We need the piece that joins an ion source's body, inside a vacuum chamber, to its connection plate out in the chamber's port. Measure from the port's outer face, inward. The port's bore is 195 mm and up to 55 mm deep. The connection plate takes the piece on a seat at 12 mm, the body's back plate on a seat at 68 mm; both seats are cut to suit your diameters. Pipes and leads pass through inside a 150 mm circle on the axis. There is vacuum inside and out. It carries the source's weight, 500 N, taken at 250 mm. Both joints are permanent and must suit ultra-clean vacuum. We build 40 a year.

With vacuum on both sides there is no pressure to resist, only the hanging weight, so a plain tube does the job. I take 304L, which welds to the plates at both ends.

The outside is 190, which leaves 2.5 all round in the port for guiding the source through by hand. A 3 mm wall gives a bore of 184, well clear of the 150 circle. The load bends the outer end with 500 N × 238 mm = 119 N m. Over a section modulus of 81,100 mm³ that is 1.5 MPa, so the wall is there for welding and handling, not for strength.

The seats are 56 apart, and that is the length. Stock tube doesn't come in 190 × 3, so the piece is rolled from 3 mm sheet and TIG-welded right through along one seam. The seam is dressed flush, the ring trued round and its ends faced square. It has no steps or holes: the seats in the plates do the centring.

The model, in OpenSCAD:

```openscad
// Neck. It is drawn from z = 0, its end on the connection plate, 12 from the port's outer face; +z points inward.
// The ..._Z values below count from the rear edge of the source's body, 60 inward of the port's outer face.

$fn = 256;

BACK_Z = 6;
FLANGE_Z = -60;  // the sealing face, toward the body; for a port of up to 55 from its face to the inside of the wall
// vacuum inside and out
NECK_D = 190;
NECK_T = 3;
NECK_SEAT = 2;
BASE_T = 18;
FLANGE_REGISTER = 4;
BASE_Z = FLANGE_Z - FLANGE_REGISTER;
BASE_FRONT_Z = BASE_Z + BASE_T;
NECK_Z = BASE_FRONT_Z - NECK_SEAT;
NECK_L = BACK_Z + NECK_SEAT - NECK_Z;
NECK_BORE = NECK_D - 2 * NECK_T;

module neck(outside, bore, height) {
    linear_extrude(height)
        difference() {
            circle(d = outside);
            circle(d = bore);
        }
}

neck(outside = NECK_D, bore = NECK_BORE, height = NECK_L);
```
